- Closes the rear of the wiring space on the front of an electric grill; keeps heat, rain and grease from the terminals and serves as their earth.
- Datum: the firebox's axis; angles from the front; heights below the deck.
- Firebox wall: 224 mm radius. Four ceramic spacers, 12 mm long, stand on it: at ±14°, 39 mm down (M4), and ±24°, 30 mm down (M6).
- Passing through: two 8 mm heater ends, 36 mm to each side, 39 mm down; a 6 mm bulb at 0°, 27 mm down. Each has a 16 mm silicone seal, squeezed against the firebox.
- Control panel: a lip at 232 to 234 mm radius hangs to 15 mm down, behind this part; end walls meet it at ±41°.
- Lower cover: its floor meets this part 108 mm down in the middle, rising to 44 mm at the ends.
- Also to be held: an M5 earth stud and an M4 thermal cut-out.
- Load: 50 N upwards at each M6 bolt, when the cart is raised by its front.
- Yearly need: 100,000.

This is a curved wall that has to conduct, resist rust and radiate little. Bare stainless 430 does all three, where enamel or paint would break the earth path. It is 0.91 mm sheet, blanked and pierced flat, then rolled to one radius, 236 mm inside, so that it lies on the spacers.

It spans ±41.5°, just past the panel's end walls. The top edge is 9.5 mm down, so the panel's lip overlaps it by 5.5 mm and water drips behind it. The bottom edge is an arc of 220 mm radius that follows the cover's rising floor; in the middle it reaches 112 mm down, 4 mm past that floor.

The heater's holes are 9 mm and the bulb's 7 mm, well inside the 16 mm seals. Earth stud and cut-out sit at 12° to either side, 70 mm down, below the heater's ends. The M6 bolts clamp the plate to its spacers and take the lifting load straight to the firebox.

CAD program (CadQuery, mm):

```python
"""Back plate.

The firebox's axis is the z axis, and the front faces -Y.
Heights run up from the ground: the deck is at z = 800.
"""

from math import asin, degrees, hypot
import cadquery as cq

panel_angles = (-24, 24)
panel_bolt_z = 770
back_t = 0.91
back_half = 41.5
back_top = 790.5
back_foot = 688
back_arc = 220
spacer_d = 12
spacer_l = 12
probe_d = 6
probe_z = 773
bowl_r = 224
m4_hole = 4.5
m5_hole = 5.5
m6_hole = 6.6
element_z = 761
element_d = 8
element_x = 36
element_angles = (-14, 14)
stud_z, stud_angle = 730, 12  # earth stud and thermal cut-out
SIDES = (1, -1)
back_r = hypot(bowl_r + spacer_l, spacer_d / 2)
front_r = back_r + back_t


def bore(angle, z, d, reach=6):
    """A hole through the back plate, square to the wall at this angle and height."""
    return (
        cq.Workplane("XZ", origin=(0, -front_r, z))
        .circle(d / 2)
        .extrude(reach, both=True)
        .rotate((0, 0, 0), (0, 0, 1), angle)
    )


back_holes = [(0, probe_z, probe_d + 1), (-stud_angle, stud_z, m5_hole), (stud_angle, stud_z, m4_hole),
              *[(s * degrees(asin(element_x / back_r)), element_z, element_d + 1) for s in SIDES],
              *[(a, element_z, m4_hole) for a in element_angles], *[(a, panel_bolt_z, m6_hole) for a in panel_angles]]

outline = (
    cq.Workplane("XZ", origin=(0, 0, back_foot + back_arc))
    .circle(back_arc)
    .extrude(2 * front_r)
)

plate = (
    cq.Workplane("XZ")
    .moveTo(back_r, back_foot - 1)
    .lineTo(front_r, back_foot - 1)
    .lineTo(front_r, back_top)
    .lineTo(back_r, back_top)
    .close()
    .revolve(2 * back_half, (0, 0, 0), (0, 1, 0))
    .rotate((0, 0, 0), (0, 0, 1), -90 - back_half)
    .intersect(outline)
    .faces(">Z").edges("%LINE").fillet(3)  # the two top corners
)

for angle, z, d in back_holes:
    plate = plate.cut(bore(angle, z, d))

result = plate
```
